Beside each wheel of a rail car is a mounting block where the customer may later fit a rail sweeper. Until then its machined threads need a cover that survives dust, splashes and passing shovels.

- The block's face is 120 long and 130 high, flat and upright.
- It has four M10 threads, 22 deep, at 38 either side of the middle and 45 above and below it.
- M10 x 30 socket head screws are supplied with the block.
- The car's side line is 24 outside the face, and nothing may stand beyond it.
- The cover must stay within the face's outline and come off with a hand key.

There are 160 blocks a year to cover.

Two depths settle the thickness. A 30 mm screw must not bottom in a 22 mm thread, so the cover has to be more than 8 mm thick. Cover and 10 mm screw head together must fit into 24 mm, so it can be 14 at most. A 12 mm plate leaves 18 mm of screw in the thread and ends the heads 2 mm inside the car's side line.

It is a flat laser-cut piece of S355, 104 x 124 mm, with 6 mm corner radii and four 11 mm holes. The outline stays 8 mm inside the block's ends and 3 mm inside its top and bottom, so no edge overhangs the block. From the hole centres to the edges there is still 14 mm or more. No bending, tapping or machining is needed.

The part in OpenSCAD (millimetres):

```openscad
// Hook plate.

$fn = 96;

HOOK_L = 120;
HOOK_H = 130;
HOOK_T = 12;
HOOK_BOLTS = [for (y = [-38, 38], z = [-45, 45]) [y, z]];
CLEAR_M10 = 11;
CORNER_R = 6;
eps = 0.01;

module rounded_rectangle(size, r) {
    offset(r = r)
        square([size[0] - 2 * r, size[1] - 2 * r], center = true);
}

module holes(d, places = [[0, 0]]) {
    for (p = places)
        translate([p[0], p[1], -eps])
            cylinder(d = d, h = HOOK_T + 2 * eps);
}

module plate() {
    rotate([90, 0, 90])
        difference() {
            linear_extrude(height = HOOK_T)
                rounded_rectangle([HOOK_L - 16, HOOK_H - 6], CORNER_R);
            holes(CLEAR_M10, HOOK_BOLTS);
        }
}

plate();
```
